When a robot's turret overruns its ±170° travel, this fixed block must stop it. Positions count from the turret's axis, with the floor at z = 0; the block stands at +x.
- Seat: a pocket in an aluminium deck, 20 × 42 with R6 corners, centre x = 67.5, floor z = 192, deck face z = 198; M5 threads at (69, ±13)
- Striker: a dog under the turret with a urethane pad on each side, 15 along the radius, 14 high, middle at radius 65 and z = 208; pad faces 6.25 from the dog's centre line
- Contact flat on the pad at ±171°
- Drive torque at the stop: 230 N m
- Blow: the stretched arm with its 8 kg load, at a quarter of its full 455°/s; from higher speeds the controller brakes ahead of the stop
- Room above z = 201: between radius 56 and 73, up to z = 216; below that, out to radius 81
- Dry and enclosed; 400 a year

230 N m at a radius of 65 mm is 3.5 kN, sideways, on a tooth that has to fit between the reducer and the turning turret. That calls for steel: 42CrMo4, milled in one piece and hardened.

The tooth's flanks are angled 9° each way, so either one lies flat on its pad at 171°. It therefore widens outward, from 5.6 to 10.2 mm, over a length of 14.3. It rises 15 mm to z = 215, as high as the pads.

A 1 mm fillet round the tooth's root ends at z = 201, level with the pads' lower edge. The force acts 7 mm above that, so the tooth sees 25 N m there on a section modulus of about 125 mm³, or about 200 MPa. Tempered to 800 MPa, 42CrMo4 bears four times that.

That is the drive's push alone. The stretched, loaded arm has roughly 12 kg m² about the turret's axis, so at 114°/s it brings 24 J. The tooth starts to bend at those 800 MPa, or 14 kN; by then the 4 mm of hard urethane has given about 1 mm and taken some 7 J. The block therefore misses the quarter-speed blow by a factor of three if it is to stay straight, and a sharp root could crack. The pads and the 171° leave no room for a thicker tooth, so it is made to bend without breaking: with the fillet round its root, tempered to 800 MPa and no harder, and replaced together with the pads after such a blow. At 900 MPa it would hold out to 29 kN, and load the dog and the deck with as much.

The tooth's upright edges are rounded by 0.5 mm, so that the fillet runs smoothly round them. At the inner end the foot reaches only 0.16 mm beyond the tooth and cuts the fillet short, but the tooth is narrow there and sees little more than half the stress of its outer end.

It bends fully at about 26 kN, on a plastic modulus of 228 mm³. The drive's push over the first 1 mm adds 3.5 J, so some 20 J are left for the tooth. Against 22 kN, net of that push, they move it 0.9 mm at the pad's middle, a lean of 7°. The tilt pulls about 10 kN on the far M5, so both screws must be of class 12.9. The dog, its pins and the deck's pocket see the same 26 kN, and must be checked for it before the block is made.

The foot fills the pocket with 0.08 mm of play and passes the blow to the deck. The two countersunk M5 only hold it down, and their heads stay clear of the dog.

The model, in FreeCAD:

```python
"""J1 stop block."""

import math
import FreeCAD as App
import Part
from FreeCAD import Vector

J1_RANGE = (-170, 170)
OVERRUN = 1  # degrees past the controller's limits at which the stop pads touch
CLEAR = {3: 3.4, 4: 4.5, 5: 5.5, 6: 6.6, 8: 9}  # ISO 273 medium
SUNK_HEAD = {5: (11.2, 3)}  # ISO 10642: diameter, key
SLIP = 0.04
J1_PAD, J1_PAD_AT = (15, 14, 4), (65, 208)  # along the radius, high, thick; radius and z of its middle
STOP_FOOT, STOP_FOOT_X, STOP_FOOT_Z = (20, 42, 6), 67.5, (192, 200)  # let into the deck, which takes the blow off its screws
STOP_POINTS = [(69, -13), (69, 13)]
DOG_TOOTH = 4.5
STOP_EDGE, STOP_ROOT = 0.5, 1  # radii of the tooth's upright edges and of the fillet round its root, which ends below the pads


def round_upright(solid, radius):
    edges = [e for e in solid.Edges if e.BoundBox.ZLength > solid.BoundBox.ZLength / 2]
    return solid.makeFillet(radius, edges)


def stop_foot(height, inset=0.0):
    wide, long = STOP_FOOT[0] - 2 * inset, STOP_FOOT[1] - 2 * inset
    return Part.makeBox(wide, long, height, Vector(STOP_FOOT_X - wide / 2, -long / 2, STOP_FOOT_Z[0]))


def stop_tooth(height):
    """The block's tooth: each flank lies flat on a pad of the dog just past J1's limit."""
    angle, half = math.radians(180 - J1_RANGE[1] - OVERRUN), DOG_TOOTH / 2 + J1_PAD[2]
    flank = [(x, x * math.tan(angle) - half / math.cos(angle)) for x in (J1_PAD_AT[0] - J1_PAD[0] / 2 + 0.2, J1_PAD_AT[0] + J1_PAD[0] / 2 - 0.5)]
    points = [Vector(x, y, STOP_FOOT_Z[1]) for x, y in [(x, -y) for x, y in flank] + flank[::-1]]
    face = Part.Face(Part.makePolygon(points + points[:1]))
    return round_upright(face.extrude(Vector(0, 0, height)), STOP_EDGE)


top = J1_PAD_AT[1] + J1_PAD[1] / 2

# The foot starts oversize, to carry the whole fillet, and is then cut to the pocket
part = stop_foot(STOP_FOOT_Z[1] - STOP_FOOT_Z[0], -2 * STOP_ROOT)
part = part.fuse(stop_tooth(top - STOP_FOOT_Z[1])).removeSplitter()
root = [
    e for e in part.Edges
    if abs(e.CenterOfMass.z - STOP_FOOT_Z[1]) < 1e-4
    and abs(e.CenterOfMass.x - STOP_FOOT_X) < STOP_FOOT[0] / 2
    and abs(e.CenterOfMass.y) < STOP_FOOT[1] / 2
]
part = part.makeFillet(STOP_ROOT, root)
part = part.common(round_upright(stop_foot(top - STOP_FOOT_Z[0], SLIP), STOP_FOOT[2] - SLIP))

# Countersunk screw holes
r, sink = CLEAR[5] / 2, SUNK_HEAD[5][0] / 2
for x, y in STOP_POINTS:
    part = part.cut(Part.makeCylinder(r, STOP_FOOT_Z[1] - STOP_FOOT_Z[0], Vector(x, y, STOP_FOOT_Z[0])))
    part = part.cut(Part.makeCone(r, sink, sink - r, Vector(x, y, STOP_FOOT_Z[1] - (sink - r))))

result = part
Part.show(result)
```
